- One of four points by which a crane lifts a 200 kg battery pack in its steel tray. Slings hang from a spreader, so the pull is upright.
- Load: 500 N each; 1,000 N if only two diagonal lugs carry.
- Datum: the tray's underside.
- Tray: the lug sits on the outside of an end wall, 64 high, with a bend of 6 outer radius at its foot.
- Battery tops: 243 up. The hook must pass above them; its bill is 18 thick.
- The pack rolls out through a doorway whose head is 295 up.
- The tray's end walls are 3 thick. The closed door's inner face is 37 outside them.
- Battery acid fumes are possible.
- 160 a year.

The hook needs its hole above the batteries, and the pack must still pass under the door's head. I put the hole's middle 263 mm up, 20 mm above the blocks, and end the lug at 288 mm, which leaves 7 mm to the doorway.

A flat strip lapped on the tray's wall does the job. It starts 12 mm up, clear of the bend, and so overlaps the wall by 52 mm for its welds.

Strength is no issue. At the 22 mm hole a strip of 50 x 4 mm keeps 112 mm², and 1,000 N makes 9 MPa. The 4 mm also suits the weld to the tray's 3 mm wall.

S235 is laser-cut in one outline. The top corners are rounded by 20 mm, so that they do not catch in the doorway. After welding, the lug is powder-coated with the tray against the fumes.

The model, in CadQuery:

```python
"""Lifting lug."""

import cadquery as cq

DECK = 400
BATTERY = (170, 485, 240)
PAN_T = 3
PAN_Z = DECK + 60
BATTERY_TOP = PAN_Z + PAN_T + BATTERY[2]
LIFT_LUG = (50, 4)
LIFT_HOLE = (22, BATTERY_TOP + 20)


def make_lifting_lug():
    """Lapped on an end of the tray; a quarter of the pack, 500 N, hangs on it.

    y runs up from the ground, so the tray's underside is at y = PAN_Z, 460; z = 0 on the tray's wall.
    """
    (width, thick), (hole, eye) = LIFT_LUG, LIFT_HOLE
    bottom, top = PAN_Z + 12, eye + width / 2
    return (
        cq.Workplane("XY", origin=(0, bottom, 0))
        .box(width, top - bottom, thick, centered=(True, False, False))
        .edges("|Z and <Y").fillet(4)
        .edges("|Z and >Y").fillet(20)
        .faces(">Z").workplane(origin=(0, eye, 0))
        .hole(hole)
    )


result = make_lifting_lug()
```
